Design the small gear that a servo motor uses to turn a robot's waist. All heights run from the motor's flange along its shaft.

- Shaft: 22 mm diameter, shoulder at 10 mm, end at 55 mm, a 6 mm key, and an M6 thread in the end.
- Mating gear: module 1.5, 20° pressure angle, 94 teeth, already thinned by 0.03 mm. Its teeth lie from 38 to 54 mm, and its axis is 93 mm from the shaft's.
- Way in: motor and gear go in together through a 50 mm bore.

Peak torque is 15 N m, reversing, at up to 2,900 rpm in grease. Total play between the teeth may be 0.06 mm, and it must not grow with wear, because it shows at the welding torch. We build 600 robots a year, with one of these in each.

The centre distance fixes the teeth: 2 × 93 / 1.5 − 94 = 30. That makes the tip circle 48 mm, which passes the 50 mm bore with 1 mm all round. The teeth are 20 mm wide against the mating gear's 16, so 2 mm at each end cover errors of height.

Strength is easy. 15 N m at 22.5 mm is 670 N, or about 78 MPa at the tooth root. Wear is what matters, so the gear is 16MnCr5, hobbed and then case-hardened, with its teeth thinned by the remaining 0.03 mm.

A 34 mm hub carries the teeth down from the shaft's shoulder and leaves 3.2 mm over the keyway. The whole gear is 46 mm long and ends at 56 mm, 1 mm past the shaft, so a washer and end screw clamp the gear and not the shaft. The keyway is broached before hardening, and the bore ground and the flanks honed after it, to run true.

CAD program (build123d, mm):

```python
"""Waist pinion. z = 0 is its toothed end, 56 mm from the motor's flange; z points back to the flange, and the hub's end at z = 46 lies on the shaft's shoulder."""

import math
from typing import NamedTuple
from build123d import *

LEAD_IN = 0.8


def facing(way, across):
    """Places on a face that looks along way."""
    return lambda x=0, y=0, z=0: Plane((x, y, z), across, way).location


up = facing((0, 0, 1), (1, 0, 0))


def polar(r, angle):
    return r * math.cos(math.radians(angle)), r * math.sin(math.radians(angle))


class Seat(NamedTuple):
    """A machined bore with a flat floor; lead is its chamfer."""
    place: Location
    d: float
    depth: float
    lead: float = LEAD_IN


class Servo(NamedTuple):
    side: float
    pilot: float
    pilot_high: float
    circle: float
    m: int  # its four screws
    flange: float
    length: float  # with brake and encoder
    shaft: float
    shaft_long: float
    shoulder: float  # where a hub stops
    key: float
    plugs: tuple  # power, encoder: place along the body, diameter, how far it stands out
    wet: bool = False  # it closes a grease room: an O-ring round its pilot, a screw in its shaft's end
    aside: float = 0  # the plugs, from the middle of its side


SERVO_130 = Servo(130, 110, 6, 145, 8, 14, 194, 22, 55, 10, 6, ((-92, 28, 62), (-168, 20, 44)), wet=True)
KEY_DEEP = {3: 1.4, 5: 2.3, 6: 2.8}  # DIN 6885 keyways in hubs, by their width
MODULE = 1.5
PINION_TEETH = 30
BACKLASH = 0.06  # of the pair, half of it off each gear's teeth; it lets the robot's wrist move 0.04 at full reach; the flanks are honed after hardening
PINION_FACE, PINION_HUB, PINION_LONG = 20, 34, 46


def profile(points, place=Location()):
    """Half a section, (radius, height) about the z of place. A point with a third item, "arc", is the middle of an arc."""
    spots, edges, k = [(place * Pos(p[0], 0, p[1])).position for p in points], [], 0
    while k < len(points):
        arc = len(points[(k + 1) % len(points)]) == 3
        ends = [spots[(k + i) % len(points)] for i in range(2 + arc)]
        edges.append(Edge.make_three_point_arc(*ends) if arc else Edge.make_line(*ends))
        k += 1 + arc
    return Face(Wire(edges))


def axis(place):
    return Axis(place.position, Plane(place).z_dir)


def turned(points, place=Location(), mode=Mode.ADD):
    revolve(profile(points, place), axis(place), mode=mode)


def tube(d, bore, z0, z1, lead=0):
    """The section of a ring or, without a bore, of a pin."""
    outer = [(d / 2 - lead, z0), (d / 2, z0 + lead), (d / 2, z1 - lead), (d / 2 - lead, z1)] if lead else [(d / 2, z0), (d / 2, z1)]
    return [(bore / 2, z0), *outer, (bore / 2, z1)]


def bore(*seats):
    for place, d, depth, lead in seats:
        mouth = [(d / 2 + lead, 0), (d / 2, -lead)] if lead else [(d / 2, 0)]
        revolve(profile([(0, 0), *mouth, (d / 2, -depth), (0, -depth)], place), axis(place), mode=Mode.SUBTRACT, clean=False)


def gear_outline(teeth):
    """Involute spur teeth of 20 degrees, one of them along x."""
    pitch, rad = MODULE * teeth / 2, math.radians(20)
    base, root, tip = pitch * math.cos(rad), pitch - 1.25 * MODULE, pitch + MODULE
    involute = lambda r: math.tan(a := math.acos(min(base / r, 1))) - a
    half = lambda r: math.degrees((math.pi * MODULE - BACKLASH) / (4 * pitch) + involute(pitch) - involute(r))
    edges = []
    for k in range(teeth):
        rise, fall = ([polar(r, 360 * k / teeth + way * half(r)) for r in (root, pitch, tip)] for way in (-1, 1))
        edges += [Edge.make_three_point_arc(*rise), Edge.make_line(rise[2], fall[2]), Edge.make_three_point_arc(*fall), Edge.make_line(fall[0], polar(root, 360 * (k + 1) / teeth - half(root)))]
    return Face(Wire(edges))


def keyed_bore(shaft, key, z0, z1):
    turned(tube(shaft, 0, z0, z1), mode=Mode.SUBTRACT)
    add(Solid.make_box(shaft / 2 + KEY_DEEP[key], key, z1 - z0).moved(Pos(0, -key / 2, z0)), mode=Mode.SUBTRACT)


with BuildPart() as pinion:
    extrude(gear_outline(PINION_TEETH), PINION_FACE, (0, 0, 1))
    turned([(0, PINION_FACE), (PINION_HUB / 2, PINION_FACE), (PINION_HUB / 2, PINION_LONG - 0.5), (PINION_HUB / 2 - 0.5, PINION_LONG), (0, PINION_LONG)])
    keyed_bore(SERVO_130.shaft, SERVO_130.key, 0, PINION_LONG)
    bore(Seat(up(z=PINION_LONG), SERVO_130.shaft, 1, 0.5))

result = pinion.part
```
